A fixed fin decorates the left flank of our test aircraft's tail, below a rotor. Design that fin; one is needed.

Two posts, 14 mm in diameter and tapped M6, come out through the cabin's skin. Their end faces lie in one upright plane. Taking the fin's front end as datum, the posts stand 80 and 500 mm back along its root, and the fin screws flat onto them. Its blade must leave the flank 18 mm below the posts' line and slope 23° down from the horizontal. The stylists want a straight root, with a blade that is widest near the front and narrows to the rear, inside 700 mm of length and 250 mm of reach.

Rotor wash presses on it with about 60 N. Crew walk past it at hip height. It stays dry, and it will be painted.

One folded sheet does the job: a flange on the posts and a blade bent 67° from it, which gives the 23° slope. I take 1.5 mm 6061-T6, laser cut. This temper cracks in a tight fold, so the inside radius is 4 mm.

The root is 630 mm long. The blade reaches 220 mm near the front and 150 mm at the rear, with 12 mm corners because people pass it. The flange is 32 mm wide, with two 6.6 mm holes for M6.

The wash acts about 100 mm from the screws: 60 × 0.1 = 6 N m. Along the whole fold that is only 25 MPa. The weak place is the flange at the rear post, which takes just over half of it, 3.3 N m. If 50 mm of sheet works there, the stress is about 175 MPa, under the alloy's yield of about 240 MPa. I would look for cracks there after the first runs.

CAD program (CadQuery, mm):

```python
"""Left vane, drawn with its flange lying flat: x points down the flank, y back along the root from the front end, z outward.

The bend starts at x = 0, and the posts' end faces lie at z = 0.
"""

import cadquery as cq

VANE_DROOP = 23
VANE_T, VANE_BEND_R, VANE_FLANGE, VANE_CHORD, VANE_TIP = 1.5, 4, 32, 630, [(55, 220), (630, 150)]
STUB_ALONG = (80, 500)
STUB_UP = 18
CLEARANCE = {3: 3.2, 4: 4.5, 6: 6.6, 8: 9, 10: 10.5}

VANE_BEND = 90 - VANE_DROOP


def make_left_vane():
    hinge_z = VANE_T + VANE_BEND_R

    flange = (
        cq.Workplane("XY")
        .box(VANE_FLANGE, VANE_CHORD, VANE_T, centered=False)
        .translate((-VANE_FLANGE, 0, 0))
        .edges("|Z and <X")
        .fillet(8)
        .faces(">Z")
        .workplane(origin=(0, 0, 0))
        .pushPoints([(-STUB_UP, along) for along in STUB_ALONG])
        .hole(CLEARANCE[6])
    )

    bend = (
        cq.Workplane("YZ")
        .rect(VANE_CHORD, VANE_T, centered=False)
        .revolve(VANE_BEND, (0, hinge_z, 0), (-1, hinge_z, 0))
    )

    blade = (
        cq.Workplane("XY")
        .polyline([(0, 0), *[(span, along) for along, span in VANE_TIP], (0, VANE_CHORD)])
        .close()
        .extrude(VANE_T)
        .edges("|Z and (not <X)")
        .fillet(12)
        .rotate((0, 0, hinge_z), (0, -1, hinge_z), VANE_BEND)
    )

    return flange.union(bend).union(blade)


result = make_left_vane()
```
